A 4 kg welding-wire feeder rides on a robot's elbow and needs a shelf. The elbow offers a flat upright face; measure x along it and z up from the elbow's pivot axis, and y out from the face, in mm. Three M8 threads are at x = −24, 0 and 24, z = 56, 60 and 56. The feeder's foot rests at z = 125, spans x = −135 to 45, and takes two M10 bolts from below at x = −115 and 25, y = 50; allow some adjustment along x. An 80 square motor is centred on the pivot and stands out from the same face. The feeder's centre of mass is about 75 above the shelf, and the arm can throw it sideways at 3 g. Annual quantity: 1,200.

One bend makes both faces, so this is a single piece of 5 mm S235, laser-cut, bent, tumbled and powder-coated. The shelf is 190 long and 72 deep, which carries the foot over its whole length.

The upright has to pass the motor, whose top is at z = 40. Its lower edge is at 44 and 76 wide, and it widens to the full 190 at z = 92. The three 9 mm holes sit in that narrow part, so I check it there. A sideways 3 g gives 4 × 29.4 = 118 N, 143 above the screws, or 17 N·m. The section is 104 wide less three holes, 77 × 5² / 6 = 320 mm³, so it bears about 53 MPa.

The M10 bolts pass through slots 11 wide and 27 long, which let the feeder shift 8 either way to line up with the cable.

The part in CadQuery (millimetres):

```python
"""Feeder bracket. x and z are the brief's; y starts 22 out from the elbow's face, so the face is at y = -22."""

import cadquery as cq

CLEAR = {3: 3.4, 4: 4.5, 5: 5.5, 6: 6.6, 8: 9, 10: 11, 16: 18}
MOTOR_Y = -22
BRACKET_SCREWS = [(-24, 56), (0, 60), (24, 56)]
BRACKET_T, BRACKET_R, BRACKET_TOP, BRACKET_REACH = 5, 6, 125, 50
BRACKET_X, BRACKET_FOOT, BRACKET_KNEE, BRACKET_CORNER = (-140, 50), (38, 44), 92, 6
FEEDER_BOLTS, FEEDER_SLOT = [(-115, 28), (25, 28)], 16  # two M10, 140 apart

BRACKET_Y = MOTOR_Y + BRACKET_T
BRACKET_LEG = [(-BRACKET_FOOT[0], BRACKET_FOOT[1], 8), (*BRACKET_FOOT, 8), (BRACKET_X[1], BRACKET_KNEE, 20), (BRACKET_X[0], BRACKET_KNEE, 10)]

under = BRACKET_TOP - BRACKET_T
middle = sum(BRACKET_X) / 2

# The bent plate
bracket = (
    cq.Workplane("YZ", origin=(BRACKET_X[0], 0, 0))
    .polyline([(MOTOR_Y, 0), (BRACKET_Y, 0), (BRACKET_Y, under), (BRACKET_REACH, under), (BRACKET_REACH, BRACKET_TOP), (MOTOR_Y, BRACKET_TOP)])
    .close()
    .extrude(BRACKET_X[1] - BRACKET_X[0])
    .edges(cq.selectors.NearestToPointSelector((middle, MOTOR_Y, BRACKET_TOP)))
    .fillet(BRACKET_R + BRACKET_T)
    .edges(cq.selectors.NearestToPointSelector((middle, BRACKET_Y, under)))
    .fillet(BRACKET_R)
)

# The leg narrows to its foot
leg = [(x, z) for x, z, _ in BRACKET_LEG]
bracket = bracket.intersect(
    cq.Workplane("XZ", origin=(0, BRACKET_REACH, 0))
    .polyline([*leg[:3], (BRACKET_X[1], 2 * BRACKET_TOP), (BRACKET_X[0], 2 * BRACKET_TOP), leg[3]])
    .close()
    .extrude(BRACKET_REACH - MOTOR_Y)
)
for x, z, r in BRACKET_LEG:
    bracket = bracket.edges(cq.selectors.NearestToPointSelector((x, MOTOR_Y + BRACKET_T / 2, z))).fillet(r)
bracket = bracket.edges("|Z and >Y").fillet(BRACKET_CORNER)

# Screw holes in the leg, slots in the shelf
bracket = bracket.cut(
    cq.Workplane("XZ", origin=(0, BRACKET_Y, 0))
    .pushPoints(BRACKET_SCREWS)
    .circle(CLEAR[8] / 2)
    .extrude(BRACKET_T)
)
bracket = bracket.cut(
    cq.Workplane("XY", origin=(0, 0, under))
    .pushPoints(FEEDER_BOLTS)
    .slot2D(FEEDER_SLOT + CLEAR[10], CLEAR[10])
    .extrude(BRACKET_T)
)

result = bracket
```
